Twenty a year, two in each robot head. At each ear the head turns on a 6902 bearing (15 x 28 x 7) that is pushed into a round aluminium cheek until it is flush with the cheek's inner face. Your piece keeps its outer ring from coming out again.

From the bearing's axis: the cheek has three M3 threads on a 37 mm circle, at 90°, 210° and 330°. A circlip on the axle, 21.5 mm across its lugs, turns in front of the bearing and must stay free. At one ear a 25 mm coupling starts 4 mm from the cheek's face. Posts and rods of 10 mm diameter stand on a 64 mm circle.

The worst load is 100 N along the axis, when someone pushes the head sideways. The air is dry, and nobody sees the piece.

A flat ring is enough, so it is laser-cut from 2 mm galvanised sheet and needs neither machining nor paint.

The 25 mm hole decides the rest. It covers 1.5 mm of the bearing's outer ring all round, and still clears the circlip's lugs by 1.75 mm. At 2 mm thick the cap also stays 2 mm away from the coupling.

Three 3.4 mm holes on the 37 mm circle take M3 screws. At 100 N each carries 33 N, 5 mm from where the ring presses, which bends a strip of the sheet 8 mm wide with only about 31 MPa. The outside is 46 mm: 2.8 mm of metal remains beyond the holes, and the posts are 4 mm away.

The part in build123d (millimetres):

```python
"""Bearing cap."""

import math
from build123d import *

CLEARANCE = {3: 3.4, 4: 4.5, 5: 5.5, 8: 9}
BEARING_LIP, BEARING_CAP_D, BEARING_CAP_T, BEARING_CAP_BOLTS = 25, 46, 2, 37  # each outer ring lies between the cheek's lip and a cap


def polar(radius, *angles):
    return [(radius * math.cos(math.radians(a)), radius * math.sin(math.radians(a))) for a in angles]


BEARING_CAP_SCREWS = polar(BEARING_CAP_BOLTS / 2, 90, 210, 330)

with BuildPart() as cap:
    with BuildSketch():
        Circle(BEARING_CAP_D / 2)
        Circle(BEARING_LIP / 2, mode=Mode.SUBTRACT)
        with Locations(*BEARING_CAP_SCREWS):
            Circle(CLEARANCE[3] / 2, mode=Mode.SUBTRACT)
    extrude(amount=BEARING_CAP_T)

result = cap.part
```
